Four of these rails join the two posts at the head of a child's bunk bed, which makes 20,000 a year. The posts' facing sides are 879 mm apart. Measured up from the rail's lower edge, each post has an 8 mm dowel hole at 12 mm and a through hole for an M6 bolt at 45 mm, both on the rail's centreline. The bolt reaches 32 mm into the rail; the dowel is 30 mm long, 12 mm of it in the post. The upper rails repeat every 127 mm, and the clear gap between them must be 60 to 75 mm. A push on the bed's long guard can pull on the rail with 250 N along its length. The joint must stand repeated dismantling, and no open hole 7 to 12 mm across may be 10 mm or more deep.

The gap rule allows a height of 52 to 67 mm. A pine section of 20 x 57 mm leaves 70 mm.

Threads in end grain would wear, so each end takes a steel barrel nut in a 10.2 mm cross bore, 25 mm from the end. About 20 mm of wood lies in front of the nut, and 250 N shears it at 250 / (2 x 20 x 12) = 0.5 MPa.

The cross bore is 16 mm deep from the inner face. A 12 mm nut centred on the bolt then lies 4 mm below the surface, too shallow to trap a finger, and 4 mm of wood stays on the outside. That needs a flat-bottomed cutter, so the router makes this bore. The 7 mm bolt bore and the 19 mm deep dowel bore are drilled in a jig after the moulded bar is cut square.

The model, in CadQuery:

```python
"""Head rail."""

import cadquery as cq

WIDTH = 955
POST = 38  # square
EASE = 2  # radius on the long edges of all timber
RAIL_T = 20
END_H = 57
END_L = WIDTH - 2 * POST
HEAD_PINS = 45, 12  # the head rails have their nuts near the upper edge
NUT_SET = 25  # a rail's end to its barrel nut: the least that a 10 mm nut asks
BOLT_BORE, BOLT_DEPTH, NUT_BORE = 7, 40, 10.2  # for M6 connector bolts and barrel nuts
DOWEL_D, DOWEL_L, DOWEL_IN_FACE, DOWEL_ROOM = 8, 30, 12, 1
NUT_L = 12

bolt, dowel = HEAD_PINS
nut_x = END_L / 2 - NUT_SET

timber = (
    cq.Workplane("XY")
    .box(END_L, RAIL_T, END_H, centered=(True, True, False))
    .edges("|X")
    .fillet(EASE)
)

# The cross bores for the barrel nuts
timber = (
    timber.faces(">Y")
    .workplane(origin=(0, 0, 0))
    .pushPoints([(-nut_x, bolt), (nut_x, bolt)])
    .hole(NUT_BORE, RAIL_T / 2 + NUT_L / 2)
)

# The end bores for the bolts and dowels
for end in ("<X", ">X"):
    timber = (
        timber.faces(end)
        .workplane(origin=(0, 0, 0))
        .pushPoints([(0, bolt)])
        .hole(BOLT_BORE, BOLT_DEPTH)
    )
    timber = (
        timber.faces(end)
        .workplane(origin=(0, 0, 0))
        .pushPoints([(0, dowel)])
        .hole(DOWEL_D, DOWEL_L - DOWEL_IN_FACE + DOWEL_ROOM)
    )

result = timber
```
